This panel covers the palm side of a fingerless right-hand glove and takes the rubbing of keys and table tops. Use the glove's datum: x toward the thumb, y toward the wrist, z up, with the skin of the hand's back 4 mm below the origin.

It follows the size 9 hand form and must join:
- the back panel, 1 mm thick, whose edge lies on the plane through (0, 0, -23) with normal (-1, -1, 10);
- the thumb's sleeve, 1 mm thick, whose root lies on the plane through (33, 10, -37) with normal (7, 2, -7), and which runs to a 28 mm ring centred on (46.5, -17.4, -54.1);
- three gussets between the fingers, each 4 mm wide;
- the cuff binding near y = 76.

The seams must lie flat against damp skin. We sew 20 gloves a year.

Wear calls for leather, and 1 mm still bends with the hand. The palm curves two ways and carries the foot of the thumb, so I set it on a heated hand form with a stub where the thumb leaves. The finger outline is then knifed out, and the thumb's opening and the cuff are sliced off.

Two edges need something to sew through. Along the side, the leather runs 4 mm past the back panel's edge and steps in by 1 mm, the thickness of that panel. The back then lies over it without a ridge outside.

Round the thumb, the stub turns up an allowance that stands 3 mm beyond the root plane. The sleeve slips over it, so the raw edge of the leather points along the thumb and not into the crease. The gaps between the fingers are 4 mm, as the gussets ask.

CAD program (CadQuery, mm):

```python
"""Palm."""

import functools
import math
import cadquery as cq

HAND = [
    (-108, -58, 69, 6, (-47, -41, -68), (-14, -26, -51), (16, -25, -50), (53, -27, -50)),
    (-90, -56, 62, 6, (-45, -33, -60), (-16, -19, -46), (13, -18, -44), (47, -20, -45)),
    (-74, -54, 57, 6, (-43, -26, -53), (-18, -13, -42), (11, -11, -40), (42, -14, -41)),
    (-58, -52, 51, 5, (-42, -20, -47), (-20, -8, -38), (9, -6, -36), (36, -9, -37)),
    (-42, -50, 47, 2, (-38, -15, -41), (-19, -5, -33), (6, -3, -32), (31, -5, -34)),
    (-22, -49, 44, 0, (-35, -6, -39), (-19, -4, -36), (3, -4, -36), (26, -4, -38)),
    (0, -50, 45, 0, (-35, -6, -41), (-19, -4, -43), (1, -4, -46), (24, -4, -53)),
    (22, -47, 41, 0, (-32, -7, -43), (-19, -4, -45), (0, -4, -48), (20, -4, -52)),
    (42, -42, 29, 0, (-26, -5, -41), (-15, -1, -45), (-4, 0, -46), (12, -3, -43)),
    (54, -42, 24, 0, (-28, -2, -38), (-17, 2, -42), (-7, 3, -43), (8, 0, -40)),
    (70, -46, 20, 0, (-32, 1, -35), (-21, 5, -39), (-11, 6, -40), (4, 3, -37)),
    (86, -50, 16, 0, (-36, 4, -32), (-25, 8, -36), (-15, 9, -37), (0, 6, -34)),
]
FULLNESS = 2.4  # of the hand's edges; 2 is an ellipse
PALM_GROOVE = 0.8  # of the groove on the back
HAND_SECTIONS = 25
THUMB_ROOT = cq.Plane((33, 10, -37), (-1, 0, -1), (7, 2, -7))  # the thumb's seam
THUMB_ROOT_SPAN = 84
THUMB_MOUTH = cq.Plane((52, -27, -61), (5, 0, 4), (4, -7, -5))  # its x points to the nail
THUMB_BORE, THUMB_CUFF = 28, 13
THUMB_JOINT = THUMB_MOUTH.origin - THUMB_MOUTH.zDir * THUMB_CUFF  # between the thumb's cone and its cuff
THUMB_STEP = 5
SIDE_SEAM = cq.Plane((0, 0, -23), (10, 0, 1), (-1, -1, 10))  # between back and palm
LAP, LAP_FADE = 4, 6  # the palm's seam allowance under the back, and the way over which it dips there
THUMB_SINK, THUMB_BEVEL = 0.3, 0.6  # of the thumb's root into the palm's leather, and how far inside it the bevel starts
THUMB_LAP = 3  # the palm's allowance stands so high inside the thumb's root, which laps it by 4 to 10
CLOTH = 1  # back, palm and thumb stall
DROOP = 15
PATTERN = cq.Plane.XY().rotated((DROOP, 0, 0))
FAR = 100  # past the glove
CROTCHES = [((-30.5, -56), 0), ((-5, -64), 6), ((21.5, -57), 16)]  # place and heading of the gaps between the stalls
GAP = 4
MOUTHS = [((-43, -75), -10), ((-16, -92), 0), ((13, -89), 3), ((44, -82), 17)]
CUFF = cq.Plane((0, 76, 6), (1, 0, 0), (0, 10, -1))


def through(xs, ys, x):
    """The value at x of a curve through the points that never overshoots them, and runs on straight at its ends."""
    rates = [(b - a) / (q - p) for p, q, a, b in zip(xs, xs[1:], ys, ys[1:])]
    slopes = [rates[0], *(2 * p * q / (p + q) if p * q > 0 else 0 for p, q in zip(rates, rates[1:])), rates[-1]]
    if not xs[0] < x < xs[-1]:
        end = 0 if x <= xs[0] else -1
        return ys[end] + slopes[end] * (x - xs[end])
    k = max(i for i, p in enumerate(xs) if p <= x)
    step = xs[k + 1] - xs[k]
    t = (x - xs[k]) / step
    return (1 + 2 * t) * (1 - t) ** 2 * ys[k] + t * (1 - t) ** 2 * step * slopes[k] + t * t * (3 - 2 * t) * ys[k + 1] + t * t * (t - 1) * step * slopes[k + 1]


@functools.cache
def hand_row(y):
    columns = zip(*[(*row[1:4], *row[4], *row[5], *row[6], *row[7]) for row in HAND])
    left, right, groove, *digits = (through([row[0] for row in HAND], column, y) for column in columns)
    return left, right, groove, digits[0::3], digits[1::3], digits[2::3]


def skin(x, y, side=1):
    """The point of the hand's back (side 1) or palm (side -1) at x, y."""
    left, right, groove, xs, backs, palms = hand_row(y)
    back, palm = through(xs, backs, x), through(xs, palms, x)
    out = min(max((xs[0] - x) / (xs[0] - left), (x - xs[-1]) / (right - xs[-1]), 0), 1)
    dip = sum(math.sin(math.pi * (x - a) / (b - a)) ** 2 for a, b in zip(xs, xs[1:]) if a < x < b)
    half = (back - palm) / 2 * (1 - out**FULLNESS) ** (1 / FULLNESS) - groove * dip * (0.4 + 0.6 * dip) * (1 if side > 0 else PALM_GROOVE)
    return cq.Vector(x, y, (back + palm) / 2 + side * half)


def ease(t):
    t = min(max(t, 0), 1)
    return t * t * (3 - 2 * t)


def dip(point):
    """The palm's allowance dips under the back."""
    return -CLOTH * ease(1 - (abs(SIDE_SEAM.toLocalCoords(point).z - LAP / 2) - LAP / 2) / LAP_FADE)


def hand_ring(y):
    """Points round the hand, from the middle of the palm."""
    left, right, _, xs, _, _ = hand_row(y)
    edge = [(1 + math.tan(math.radians(turn)) ** FULLNESS) ** (-1 / FULLNESS) for turn in range(0, 90, 15)]
    across = [xs[0] + (left - xs[0]) * e for e in edge]
    across += [a + (b - a) * k / 8 for a, b in zip(xs, xs[1:]) for k in range(8)]
    across += [xs[-1] + (right - xs[-1]) * e for e in (0, *edge[::-1])]
    middle = len(across) // 2
    return [skin(x, y, -1) for x in across[middle:0:-1]] + [skin(x, y) for x in across] + [skin(x, y, -1) for x in across[-2:middle:-1]]


def lofted(rings, level):
    """The solid through rings of points, each grown in its plane, square to y, so that the skin moves out by level and dips."""
    wires = []
    for i, ring in enumerate(rings):
        before, after = rings[max(i - 1, 0)], rings[min(i + 1, len(rings) - 1)]
        points = []
        for j, point in enumerate(ring):
            normal = (ring[(j + 1) % len(ring)] - ring[j - 1]).cross(after[j] - before[j]).normalized()
            normal = cq.Vector(normal.x, 0, normal.z)
            points.append(point + normal * ((level + dip(point)) / normal.dot(normal)))
        wires.append(cq.Wire.assembleEdges([cq.Edge.makeSpline(points, periodic=True, parameters=list(range(len(ring) + 1)))]))
    return cq.Solid.makeLoft(wires)


def hand(level):
    """The hand, grown by level."""
    front, rear = HAND[0][0], HAND[-1][0]
    return lofted([hand_ring(front + (rear - front) * k / (HAND_SECTIONS - 1)) for k in range(HAND_SECTIONS)], level)


@functools.cache
def thumb_opening():
    """Points round the palm's opening for the thumb."""
    square = cq.Face.makePlane(THUMB_ROOT_SPAN, THUMB_ROOT_SPAN, THUMB_ROOT.origin, THUMB_ROOT.zDir)
    edge = hand(CLOTH - THUMB_SINK).intersect(square).clean().Faces()[0].outerWire()
    oval = cq.Edge.makeSpline(edge.positions([k / 20 for k in range(20)]), periodic=True)
    return oval.positions([k / 1440 for k in range(1440)])


@functools.cache
def thumb_line(turn):
    """The thumb is a cone, which a flat blank takes without stretch. One of its straight lines, so many degrees from the seam: its root, and the directions toward the cuff and outward."""
    axis, angle = THUMB_MOUTH.zDir, math.radians(turn)
    out = THUMB_MOUTH.xDir * -math.cos(angle) - THUMB_MOUTH.yDir * math.sin(angle)
    cuff = THUMB_JOINT + out * (THUMB_BORE / 2)
    root = max(thumb_opening(), key=lambda point: (point - cuff).dot(out) / (cuff - point).dot(axis))
    along = (cuff - root).normalized()
    return root, along, axis.cross(out).cross(along).normalized()


def thumb_point(turn, level, rise):
    """Where a line of the cone, moved out by level, is so high above the thumb's seam."""
    root, along, outward = thumb_line(turn)
    start, normal = root + outward * level, THUMB_ROOT.zDir
    return start + along * ((rise + (THUMB_ROOT.origin - start).dot(normal)) / along.dot(normal))


def hand_with_stub(level):
    """The palm's form, grown by level: the foot of the thumb's cone stands out of the hand, with a bevel in the crease between them."""
    lines, normal = [], THUMB_ROOT.zDir
    for turn in range(0, 360, THUMB_STEP):
        root, _, outward = thumb_line(turn)
        foot = root - (outward - normal * outward.dot(normal)).normalized() * THUMB_BEVEL - normal * CLOTH
        knee, top = (thumb_point(turn, level - CLOTH, rise) for rise in (CLOTH - level, THUMB_LAP + CLOTH))
        if all((foot - a).Length + (top - b).Length > THUMB_LAP for a, _, b in lines):
            lines.append((foot, knee, top))
    steps = [(foot - a).Length + (top - b).Length for (a, _, b), (foot, _, top) in zip(lines, [*lines[1:], lines[0]])]
    spacing = [sum(steps[:k]) for k in range(len(steps) + 1)]
    rings = [cq.Wire.assembleEdges([cq.Edge.makeSpline(list(ring), periodic=True, parameters=spacing)]) for ring in zip(*lines)]
    return cq.Workplane(obj=hand(level)).union(cq.Workplane(obj=cq.Solid.makeLoft(rings, True)))


def ahead(heading):
    return cq.Vector(math.sin(math.radians(heading)), -math.cos(math.radians(heading)), 0)


def lane_plane(at, heading):
    """The pattern's plane, turned to a heading and centred half of FAR ahead of a place."""
    return cq.Workplane(PATTERN).transformed(rotate=(0, 0, heading), offset=(*at, 0)).center(0, -FAR / 2)


def gap(k):
    """The slot between stall k and the next."""
    return lane_plane(*CROTCHES[k]).slot2D(FAR + GAP, GAP, 90).extrude(FAR, both=True)


def finger_strip(k):
    """The part of finger k's lane, between the middles of its two gaps, ahead of its mouth."""
    borders = [((-FAR, 0), 0), *CROTCHES, ((FAR, 0), 0)]
    (a, left), (b, right) = borders[k], borders[k + 1]
    a, b = cq.Vector(*a, 0), cq.Vector(*b, 0)
    lane = (
        cq.Workplane(PATTERN)
        .polyline([a + ahead(left) * 1.5 * FAR, b + ahead(right) * 1.5 * FAR, b, a])
        .close()
        .extrude(FAR, both=True)
    )
    return lane.intersect(lane_plane(*MOUTHS[k]).rect(FAR, FAR).extrude(FAR, both=True))


# the thumb's opening
opening = cq.Workplane(THUMB_ROOT).workplane(offset=THUMB_LAP).rect(THUMB_ROOT_SPAN, THUMB_ROOT_SPAN).extrude(THUMB_BORE)
above_seam = cq.Workplane(SIDE_SEAM).workplane(offset=LAP).rect(4 * FAR, 4 * FAR).extrude(2 * FAR)
past_cuff = cq.Workplane(CUFF).rect(4 * FAR, 4 * FAR).extrude(FAR)

shell = hand_with_stub(CLOTH).cut(opening).cut(hand_with_stub(0)).cut(above_seam)

palm = shell
for k in range(len(MOUTHS)):
    palm = palm.cut(finger_strip(k))
for k in range(len(CROTCHES)):
    palm = palm.cut(gap(k))
palm = palm.cut(past_cuff)

result = palm
```
